Beside the platter of a record player, a cover plate on the wooden deck shows the user where to set the speed lever. Take the lever's pivot as datum, x to the right and y to the rear: the platter, 244 mm across, is centred at (78, 61), the left wall is at x = -75 and the front wall at y = -97.5. The lever's knob reaches 48.5 mm from the pivot and stops at 187, 198, 222 and 246 degrees (off, 78, 45, 33), and the lever's underside passes 3 mm above the deck. The plate is glued down and held by one 2.2 mm screw, for which the deck has a 1.6 mm pilot hole 65 mm from the pivot at 224 degrees. The plate is seen from above and wiped clean; 10,000 a year.

A thin, coloured plate with fine marks is a moulding job, here cream ABS, 2 mm thick, so the lever passes 1 mm above it.

The outline is a 64 mm radius round the pivot, cut away on a 118 mm radius round the platter's centre. The cut edge therefore runs 4 mm in under the platter and is out of sight. Toward the front left the circle is squared out to a corner of 22 mm radius. That corner makes room for a 2.4 mm screw hole 65 mm from the pivot, which the circle alone would miss.

A shallow groove at 52 mm radius frames the knob's sweep, 3 mm outside it. Beyond it four ticks, 0.8 mm wide and 0.3 mm deep, mark the settings. The ticks are all alike, and alone they wouldn't tell off, 78, 45 and 33 apart. So each has its legend, OFF, 78, 45 or 33, 3 mm high and 0.3 mm deep, set round the pivot between 59 and 62 mm radius with its top toward the pivot. There the legends clear the ticks' ends by 0.6 mm and the screw's head, which reaches in to 62.9 mm, by 0.9 mm. The outer edge has 3 degrees of draft.

The model, in FreeCAD:

```python
"""Selector plate, its underside at z = 0. The origin is the middle of the case; the lever's pivot is at SELECTOR."""

import math
import FreeCAD as App
import Part
from FreeCAD import Vector


def sin(angle):
    return math.sin(math.radians(angle))


def cos(angle):
    return math.cos(math.radians(angle))


def polar(r, angle, about=(0, 0)):
    return about[0] + r * cos(angle), about[1] + r * sin(angle)


SPINDLE = (-50, 3)
PLATTER_D = 244
SELECTOR = (-128, -58)
SELECTOR_R = 64
SEAM_R = 52
LEVER_ANGLE = 198
SETTINGS = -11, 0, 24, 48  # off, 78, 45 and 33
LEGENDS, LEGEND_R = ("OFF", "78", "45", "33"), 60.5  # radius to the middle of their height
PLATE_T, PLATE_PIN = 2, polar(65, 224, SELECTOR)
DRAFT = PLATE_T * math.tan(math.radians(3))  # how far the walls lean in at the top
Z = Vector(0, 0, 1)

# DejaVu Sans: each character's advance and closed contours, the outer one first.
# A step is the end of a line, or the control point and end of a curve.
EM = 6400
ASCENDER, LINE_HEIGHT = EM * 1901 / 2048, EM * 2384 / 2048
GLYPHS = {
    "O": (5037.5, [
        [(3503, 4750, 4090, 4092), (4678, 3434, 4678, 2328), (4678, 1225, 4090, 567),
         (3503, -91, 2522, -91), (1538, -91, 948, 565), (359, 1222, 359, 2328),
         (359, 3434, 948, 4092), (1538, 4750, 2522, 4750)],
        [(1834, 4238, 1429, 3725), (1025, 3213, 1025, 2328), (1025, 1447, 1429, 934),
         (1834, 422, 2522, 422), (3209, 422, 3611, 934), (4013, 1447, 4013, 2328),
         (4013, 3213, 3611, 3725), (3209, 4238, 2522, 4238)],
    ]),
    "F": (3681.25, [
        [(3309, 4666), (3309, 4134), (1259, 4134), (1259, 2759), (3109, 2759),
         (3109, 2228), (1259, 2228), (1259, 0), (628, 0), (628, 4666)],
    ]),
    "3": (4071.875, [
        [(3050, 2419, 3304, 2112), (3559, 1806, 3559, 1356), (3559, 666, 3084, 287),
         (2609, -91, 1734, -91), (1441, -91, 1130, -33), (819, 25, 488, 141),
         (488, 750),
         (750, 597, 1062, 519), (1375, 441, 1716, 441), (2309, 441, 2620, 675),
         (2931, 909, 2931, 1356), (2931, 1769, 2642, 2001), (2353, 2234, 1838, 2234),
         (1294, 2234), (1294, 2753), (1863, 2753),
         (2328, 2753, 2575, 2939), (2822, 3125, 2822, 3475), (2822, 3834, 2567, 4026),
         (2313, 4219, 1838, 4219), (1578, 4219, 1281, 4162), (984, 4106, 628, 3988),
         (628, 4550),
         (988, 4650, 1302, 4700), (1616, 4750, 1894, 4750), (2613, 4750, 3031, 4423),
         (3450, 4097, 3450, 3541), (3450, 3153, 3228, 2886), (3006, 2619, 2597, 2516)],
    ]),
    "4": (4071.875, [
        [(3047, 4666), (3047, 1625), (3713, 1625), (3713, 1100), (3047, 1100), (3047, 0),
         (2419, 0), (2419, 1100), (313, 1100), (313, 1709), (2253, 4666)],
        [(825, 1625), (2419, 1625), (2419, 4116)],
    ]),
    "5": (4071.875, [
        [(3169, 4666), (3169, 4134), (1269, 4134), (1269, 2991),
         (1406, 3038, 1543, 3061), (1681, 3084, 1819, 3084), (2600, 3084, 3056, 2656),
         (3513, 2228, 3513, 1497), (3513, 744, 3044, 326), (2575, -91, 1722, -91),
         (1428, -91, 1123, -41), (819, 9, 494, 109),
         (494, 744),
         (775, 591, 1075, 516), (1375, 441, 1709, 441), (2250, 441, 2565, 725),
         (2881, 1009, 2881, 1497), (2881, 1984, 2565, 2268), (2250, 2553, 1709, 2553),
         (1456, 2553, 1204, 2497), (953, 2441, 691, 2322),
         (691, 4666)],
    ]),
    "7": (4071.875, [
        [(3525, 4666), (3525, 4397), (1831, 0), (1172, 0), (2766, 4134), (525, 4134),
         (525, 4666)],
    ]),
    "8": (4071.875, [
        [(997, 2584, 770, 2862), (544, 3141, 544, 3541), (544, 4100, 942, 4425),
         (1341, 4750, 2034, 4750), (2731, 4750, 3128, 4425), (3525, 4100, 3525, 3541),
         (3525, 3141, 3298, 2862), (3072, 2584, 2669, 2484), (3125, 2378, 3379, 2068),
         (3634, 1759, 3634, 1313), (3634, 634, 3220, 271), (2806, -91, 2034, -91),
         (1263, -91, 848, 271), (434, 634, 434, 1313), (434, 1759, 690, 2068),
         (947, 2378, 1403, 2484)],
        [(1584, 2216, 1326, 1975), (1069, 1734, 1069, 1313), (1069, 891, 1326, 650),
         (1584, 409, 2034, 409), (2484, 409, 2743, 651), (3003, 894, 3003, 1313),
         (3003, 1734, 2745, 1975), (2488, 2216, 2034, 2216)],
        [(1172, 3119, 1398, 2916), (1625, 2713, 2034, 2713), (2441, 2713, 2670, 2916),
         (2900, 3119, 2900, 3481), (2900, 3844, 2670, 4047), (2441, 4250, 2034, 4250),
         (1625, 4250, 1398, 4047), (1172, 3844, 1172, 3481)],
    ]),
}


def lettering(word, size, depth):
    """Solid characters from z = 0 down, centred on the word's advance and line height."""
    scale = size / EM
    pen = -sum(GLYPHS[char][0] for char in word) / 2
    baseline = LINE_HEIGHT / 2 - ASCENDER

    def point(x, y):
        return Vector(pen + x, baseline + y, 0) * scale

    characters = []
    for char in word:
        advance, contours = GLYPHS[char]
        solids = []
        for contour in contours:
            start = point(*contour[-1][-2:])
            edges = []
            for step in contour:
                end = point(*step[-2:])
                if len(step) == 2:
                    edges.append(Part.LineSegment(start, end).toShape())
                else:
                    curve = Part.BezierCurve()
                    curve.setPoles([start, point(*step[:2]), end])
                    edges.append(curve.toShape())
                start = end
            solids.append(Part.Face(Part.Wire(edges)).extrude(Vector(0, 0, -depth)))
        character = solids[0]
        for counter in solids[1:]:
            character = character.cut(counter)
        characters.append(character)
        pen += advance
    return characters


def escutcheon(outline, ticks):
    """A cream plate that runs in under the platter, with engraved ticks (centre, radius, angle)."""
    platter_r = (PLATTER_D - 8) / 2
    plate = outline.cut(Part.makeCone(platter_r, platter_r + DRAFT, PLATE_T, Vector(*SPINDLE, 0)))
    for centre, r, angle in ticks:
        w = 0.8 / 2
        slot = Part.Wire([
            Part.LineSegment(Vector(r, -w, 0), Vector(r + 3, -w, 0)).toShape(),
            Part.Arc(Vector(r + 3, -w, 0), Vector(r + 3 + w, 0, 0), Vector(r + 3, w, 0)).toShape(),
            Part.LineSegment(Vector(r + 3, w, 0), Vector(r, w, 0)).toShape(),
            Part.Arc(Vector(r, w, 0), Vector(r - w, 0, 0), Vector(r, -w, 0)).toShape(),
        ])
        tick = Part.Face(slot).extrude(Vector(0, 0, -0.3))
        tick.rotate(Vector(0, 0, 0), Z, angle)
        tick.translate(Vector(*centre, PLATE_T))
        plate = plate.cut(tick)
    return plate


def outline_wire(inset, z):
    """Round the selector, with a square corner at the lower left rounded to 22."""
    x, y = SELECTOR
    left, bottom = x - SELECTOR_R, y - SELECTOR_R
    corner = Vector(left + 22, bottom + 22, z)
    return Part.Wire([
        Part.makeCircle(SELECTOR_R - inset, Vector(x, y, z), Z, -90, 180),
        Part.makeLine(Vector(left + inset, y, z), Vector(left + inset, corner.y, z)),
        Part.makeCircle(22 - inset, corner, Z, 180, 270),
        Part.makeLine(Vector(corner.x, bottom + inset, z), Vector(x, bottom + inset, z)),
    ])


outline = Part.makeLoft([outline_wire(0, 0), outline_wire(DRAFT, PLATE_T)], True, True)

# seam round the lever's sweep
seam_base = Vector(*SELECTOR, PLATE_T - 0.4)
seam = Part.makeCylinder(SEAM_R + 0.5, 0.4, seam_base).cut(
    Part.makeCylinder(SEAM_R - 0.5, 0.4, seam_base)
)
pin_hole = Part.makeCylinder(2.4 / 2, PLATE_T, Vector(*PLATE_PIN, 0))

# legends beyond the ticks, their tops toward the pivot
legends = []
for word, at in zip(LEGENDS, SETTINGS):
    angle = LEVER_ANGLE + at
    # size 4.2 gives characters 3 high
    for character in lettering(word, 4.2, 0.3):
        character.rotate(Vector(0, 0, 0), Z, angle + 90)
        character.translate(Vector(*polar(LEGEND_R, angle, SELECTOR), PLATE_T))
        legends.append(character)

result = (
    escutcheon(outline, [(SELECTOR, SEAM_R + 3, LEVER_ANGLE + at) for at in SETTINGS])
    .cut(seam)
    .cut(pin_hole)
    .cut(legends)
)
Part.show(result)
```
